Design the fork that holds a trailing caster wheel under a driverless mower or its collector. It is fixed to a 25 mm upright steel stem, whose 32 mm collar rests on the fork's top, 282 mm above the ground. The pneumatic wheel is 260 mm across and 90 mm wide, with a hub 70 mm wide. It turns on an M12 bolt 70 mm behind the stem's axis and 130 mm above the ground, with loose spacers between hub and fork.

The worst knock is 2 kN upward together with 500 N sideways at the ground. Wet grass sticks to everything here, so leave at least 15 mm round the tyre. We need 800 a year.

A U folded from one 6 mm blank needs no tool of its own and has no welds at its corners. The legs stand 132 mm apart inside, which leaves 21 mm on each side of the tyre. The top leaves 19 mm over it.

With the side load, one leg takes 1,000 + 500 × 130/138 = 1,470 N. The top is the weak place, so I fold its front edge down into a lip 34 mm deep overall. The worst section is then the flat just outside the lip, 64 × 6 mm. It sees 65 N·m of bending, or 170 MPa. The trail adds 91 N·m of twist, or 126 MPa. Together that is about 280 MPa, which S355 holds and S235 would not.

The legs sweep back to round ends of 44 mm with 12.5 mm holes for the bolt. The stem drops through a 25.3 mm hole, so it can be welded square. There is also an 8 mm hole in each leg.

The model, in CadQuery:

```python
"""Fork. Its origin lies on the stem's axis at the fork's top, 282 above the ground; x points rearward and z up."""

from math import cos, radians, sin
import cadquery as cq


def polar(r, angle, about=(0, 0)):
    return about[0] + r * cos(radians(angle)), about[1] + r * sin(radians(angle))


CASTER_D = 260
TRAIL = 70
FORK_TOP, FORK_T, FORK_IN, FORK_BEND, FORK_LIP = 282, 6, 66, 10, 18
FORK_DROP = FORK_TOP - CASTER_D / 2
STEM_BEARING = (25, 47, 12, 32)


def make_fork():
    half, drop, front = FORK_IN - FORK_BEND, FORK_DROP - FORK_T - FORK_BEND, FORK_T + FORK_BEND - 40
    outer = FORK_BEND + FORK_T
    nose, tail = polar(22, 140, (TRAIL, drop)), polar(22, -18, (TRAIL, drop))

    # top plate with the bends to both legs
    right, left = (half, -outer), (-half, -outer)
    crown = (
        cq.Workplane("YZ", origin=(front, 0, 0))
        .moveTo(-half, 0)
        .lineTo(half, 0)
        .threePointArc(polar(outer, 45, right), (half + outer, -outer))
        .lineTo(FORK_IN, -outer)
        .threePointArc(polar(FORK_BEND, 45, right), (half, -FORK_T))
        .lineTo(-half, -FORK_T)
        .threePointArc(polar(FORK_BEND, 135, left), (-FORK_IN, -outer))
        .lineTo(-half - outer, -outer)
        .threePointArc(polar(outer, 135, left), (-half, 0))
        .close()
        .extrude(40 - front)
    )

    # front lip
    bend = (front, -outer)
    lip = (
        cq.Workplane("XZ")
        .moveTo(front, 0)
        .threePointArc(polar(outer, 135, bend), (front - outer, -outer))
        .lineTo(front - outer, -outer - FORK_LIP)
        .lineTo(front - FORK_BEND, -outer - FORK_LIP)
        .lineTo(front - FORK_BEND, -outer)
        .threePointArc(polar(FORK_BEND, 135, bend), (front, -FORK_T))
        .close()
        .extrude(half - FORK_T, both=True)
    )

    # leg, drawn on its inner face with y pointing down
    inner = cq.Plane(origin=(0, FORK_IN, -outer), xDir=(1, 0, 0), normal=(0, 1, 0))
    leg = (
        cq.Workplane(inner)
        .polyline([(front, 0), (40, 0), (40, 18), tail, nose, (-40, 28), (-40, 12)])
        .close()
        .extrude(FORK_T)
        .moveTo(TRAIL, drop)
        .circle(44 / 2)
        .extrude(FORK_T)
    )
    bores = (
        cq.Workplane(inner)
        .moveTo(TRAIL, drop)
        .circle(12.5 / 2)
        .moveTo(24, 20)
        .circle(8 / 2)
        .extrude(FORK_T)
    )
    leg = leg.cut(bores)

    stem = cq.Workplane("XY").circle((STEM_BEARING[0] + 0.3) / 2).extrude(-8)
    return crown.union(lip).union(leg).union(leg.mirror("XZ")).cut(stem)


result = make_fork()
```
